- Carries a robot joint's torque from its gear into the next link. Three per arm, 3,000 a year.
- Datum: front face of the bearing's inner ring, z = 0, positive toward the link.
- Gear side: inner ring, gear cup and clamp plate, all with 11 mm bores, are stacked from z = 0 back to −16. Six M5 × 22 screws on a 19 mm circle come through them from behind.
- The bearing's fixed outer ring lies 0.5 mm behind z = 0.
- Link side: a seat at z = 6 in a 49 mm pocket, with ten M3 threads and one 4 mm dowel on a 40 mm circle. The link is closed beyond, so every screw goes in from the gear side. One place on the circle, opposite the dowel, is cut away for a cable.
- Centre: a 9 mm cable tube ends at z = 5, under a rubber guard 10.6 mm across that covers its last 2 mm.
- Torque: 50 N m lasting, 70 N m peak.

The M5 screws get only 6 mm of thread, so I choose 7075-T6, turned and then drilled.

One pilot, 10.99 mm across and 15.5 mm long, centres bearing, gear cup and clamp plate, and stops 0.5 mm short of the screw heads. Its 9.05 mm bore holds the cable tube by a bond. A pocket 11.4 mm wide and 3 mm deep round the tube's end makes room for the guard.

Friction carries the torque at both faces. The M5 screws at about 9,000 N give 6 × 9,000 × 0.15 × 0.0095 m = 77 N m. The M3 screws at about 2,700 N give 10 × 2,700 × 0.15 × 0.02 m = 81 N m. Both exceed the 70 N m peak, and the dowel clocks the joint.

The M3 heads sink 3.2 mm into the gear side. A head standing proud would hold the flange off the bearing.

The model, in build123d:

```python
"""Arm output flange. Its pilot centres the output bearing, flexspline and clamp plate, and holds the cable tube.
The datum, the front face of the bearing's inner ring, lies at z = 27 here; +Z points to the link."""

import math
from dataclasses import dataclass
from build123d import *

ARM_R = 33.5
CLEARANCE = {2: 2.4, 2.5: 2.9, 3: 3.4, 4: 4.5, 5: 5.5, 6: 6.6}  # ISO 273, medium
FIT = 0.03  # a spigot's play in its bore
CENTRING = 0.01  # the play of each spigot that centres a part of the gear
BOND = 0.05
EDGE = 0.3  # lead-in chamfer, and edge break
REGISTER_DEEP = 1.2
BOSS_THICK = 2  # of the flexspline
RING_PROUD = 0.5  # the output bearing's inner ring, over the outer one
BALL_BEARING_WIDTH, BEARING_LIP, WAVE_WASHER_HIGH = 4, 0.8, 0.7
FRONT_WALL = 5.5
COVER_SPIGOT = 1.5
WINDING_ROOM = 0.8
TUBE_STEP = 1
TUBE_PLAY = 1
TUBE_BEARING_WIDTH = 3
TUBE_SEAL = (4, 3)
GUARD_GRIP = 2
GUARD_LIP = 1
GUARD_ROOM = 2.4
SHAFT_STEP = 0.2
OUTPUT_SENSOR_ROOM = 1.3
OUTPUT_RING_THICK = 1.2
RING_GAP = 0.4
BOARD_MARGIN = 2.5
PLUG_PITCH, SENSOR_LEADS = 2, 6  # JST PHD; the leads of a motor's Hall sensors and thermistor
FLANGE_SCREW_SUNK = 3.2
COUNTERBORE = 6
DOWEL_D = 4
DOWEL_ANGLE = 180
NOSE_D = 50.2


@dataclass(eq=False)
class Drive:
    """One size of hollow drive. Z points to the output, and z = 0 is the circular spline's face toward the motor."""
    name: str
    size: int
    od: float  # circular spline, bearing and housings
    bolt_circle: float
    bolts: int
    register: float
    spline_width: float
    cup_length: float
    cup_bore: float
    cup_circle: float
    cup_screw: tuple  # thread, length
    clamp: tuple  # the clamp plate's diameter and thickness
    roller_circle: float
    bearing_width: float
    flange_d: float
    flange_thick: float
    flange_circle: float
    flange_angles: tuple
    tube_d: float
    front_bearing: tuple  # bore, outside
    rear_bearing: tuple
    tube_bearing: tuple
    stator_d: float
    stator_bore: float
    stack: float
    winding: float  # height of the end windings
    slots: int
    cover_flange: float
    bolt_length: float
    brake_d: float
    brake_width: float
    pillar: float
    board_d: float
    bus_plug_r: float
    motor_plug_r: float
    phase_pins: int  # contacts side by side for each phase of the motor
    lead_slot: tuple  # in the rear cover: its inner and outer radius
    radial_screw: tuple  # thread, length
    link_r: float
    bearing_back: float = 0  # how far the output bearing's outer ring reaches back round the cup
    nose: bool = False  # it lies wholly inside its link, and hangs on the nose ring
    variant: str = ""  # the first word of the pieces that are its own
    own: tuple = ()

    def called(self, piece):
        return f"{self.variant if piece in self.own else self.name} {piece}"

    def __post_init__(self):
        self.pitch_d = 2.54 * self.size
        self.mouth_d = NOSE_D if self.nose else self.od
        self.land_d = self.tube_d + TUBE_STEP
        self.shaft_bore = self.land_d + TUBE_PLAY
        self.collar_d = self.front_bearing[0] + 2
        self.rotor_seat = self.front_bearing[0] - SHAFT_STEP
        self.tail_d = self.rear_bearing[0] - SHAFT_STEP
        self.disc_d = self.stator_d - 13.5
        self.cam_circle = (self.land_d + TUBE_SEAL[0] + self.collar_d) / 2
        self.brake_circle = self.brake_d - 5.6
        self.pillar_circle = self.board_d - 2 * BOARD_MARGIN
        self.lead_r = self.stator_d / 2 - 3.6
        self.plug_columns = math.ceil(self.phase_pins / 2) * 3 + SENSOR_LEADS // 2
        self.slot_length = PLUG_PITCH * self.plug_columns + 4
        self.hub_d = self.tube_d + 3
        self.board_bore = self.hub_d + 1
        self.bridge_span = self.pillar_circle * math.sin(math.pi / PILLARS)
        self.bridge_r = self.pillar_circle / 2 * math.cos(math.pi / PILLARS)
        self.flange_grip = self.flange_thick - FLANGE_SCREW_SUNK
        self.z_bearing_back = self.cup_length - self.bearing_back
        self.z_bearing_front = self.cup_length + self.bearing_width
        self.z_output = self.z_bearing_front + RING_PROUD
        self.z_ledge = self.z_output + self.flange_thick
        self.z_clamp = self.cup_length - BOSS_THICK - self.clamp[1]
        self.z_pilot = self.z_clamp + 0.5  # short of the cup screws' heads
        self.z_front_bearing = -REGISTER_DEEP - BEARING_LIP
        self.z_stack = -FRONT_WALL - WINDING_ROOM - self.winding
        self.z_leads = self.z_stack - self.stack - self.winding
        self.z_cover = self.z_leads - 0.7
        self.z_housing_end = self.z_cover - COVER_SPIGOT
        self.z_brake = self.z_housing_end - self.cover_flange
        self.z_washer = self.z_brake + BEARING_LIP
        self.z_rear_bearing = self.z_washer + WAVE_WASHER_HIGH + BALL_BEARING_WIDTH
        self.z_brake_hub = self.z_brake - 4.5
        self.z_board = self.z_brake - self.pillar
        self.z_output_ring = self.z_board + OUTPUT_SENSOR_ROOM
        self.z_carrier = self.z_output_ring + OUTPUT_RING_THICK + RING_GAP
        self.z_tube_bearing = self.z_carrier + TUBE_BEARING_WIDTH
        self.z_shaft_end = self.z_tube_bearing + 2 * RING_GAP
        self.z_hub_end = self.z_board - 0.4
        self.z_tube_end = self.z_hub_end - EDGE - GUARD_GRIP
        self.z_tube_front = self.z_ledge - GUARD_LIP


CUP_SCREWS = 6
PILLARS = 3
ARM = Drive("Arm", 17, od=60, bolt_circle=54, bolts=12, register=48, spline_width=5, cup_length=15.5, cup_bore=11, cup_circle=19,
            cup_screw=(5, 22), clamp=(29, 2.5), roller_circle=42.5, bearing_width=11, flange_d=49, flange_thick=6, flange_circle=40,
            flange_angles=tuple(a for a in range(0, 360, 30) if a % 180), tube_d=9, front_bearing=(20, 27), rear_bearing=(15, 21), tube_bearing=(9, 14),
            stator_d=48, stator_bore=33, stack=20, winding=2.5, slots=18, cover_flange=2.5, bolt_length=60, brake_d=45, brake_width=12, pillar=16,
            board_d=57, bus_plug_r=23.5, motor_plug_r=21.2, phase_pins=3, lead_slot=(17.3, 23.3), radial_screw=(2.5, 8), link_r=ARM_R)
UP, DOWN = (Align.CENTER, Align.CENTER, Align.MIN), (Align.CENTER, Align.CENTER, Align.MAX)
OVER = Rot(180, 0, 0)


def half_section(*corners):
    """The sketch of a turned piece from its corners (diameter, z); a third number chamfers that corner."""
    points = [Vector(c[0] / 2, c[1]) for c in corners]
    outline = []
    for k, (corner, point) in enumerate(zip(corners, points)):
        neighbours = points[k - 1], points[(k + 1) % len(points)]
        outline += [point + (n - point).normalized() * corner[2] for n in neighbours] if len(corner) > 2 else [point]
    with BuildSketch(Plane.XZ) as sketch:
        with BuildLine():
            Polyline(*outline, close=True)
        make_face()
    return sketch.sketch


def circle_of(diameter, count, z=0, start=0):
    """Places on a bolt circle, facing +Z; count may be the angles themselves."""
    angles = count if isinstance(count, tuple) else [start + 360 * k / count for k in range(count)]
    return [Rot(0, 0, a) * Pos(diameter / 2, 0, z) for a in angles]


def facing_back(places):
    return [place * OVER for place in places]


def dowel_places(d, z):
    return circle_of(d.flange_circle, 1, z, DOWEL_ANGLE)


def flange_screw_places(d):
    return facing_back(circle_of(d.flange_circle, d.flange_angles, d.z_ledge - d.flange_grip))


def output_flange_section(d):
    pilot, bore, guard = d.cup_bore - CENTRING, d.tube_d + BOND, d.tube_d + GUARD_ROOM
    floor = d.z_tube_front - GUARD_GRIP
    return half_section((bore, d.z_pilot), (pilot, d.z_pilot, EDGE), (pilot, d.z_output), (d.flange_d - FIT, d.z_output, EDGE),
                        (d.flange_d - FIT, d.z_ledge, 0.5), (guard, d.z_ledge, EDGE), (guard, floor), (bore, floor))


d = ARM

with BuildPart() as flange:
    revolve(output_flange_section(d), Axis.Z)
    with Locations(*circle_of(d.cup_circle, CUP_SCREWS, d.z_output)):
        Cylinder(d.cup_screw[0] / 2, d.flange_thick, align=UP, mode=Mode.SUBTRACT)
    with Locations(*flange_screw_places(d)):
        Cylinder(COUNTERBORE / 2, d.flange_thick, align=UP, mode=Mode.SUBTRACT)
        Cylinder(CLEARANCE[3] / 2, d.flange_grip, align=DOWN, mode=Mode.SUBTRACT)
    with Locations(*dowel_places(d, d.z_ledge)):
        Hole(DOWEL_D / 2)

result = flange.part
```
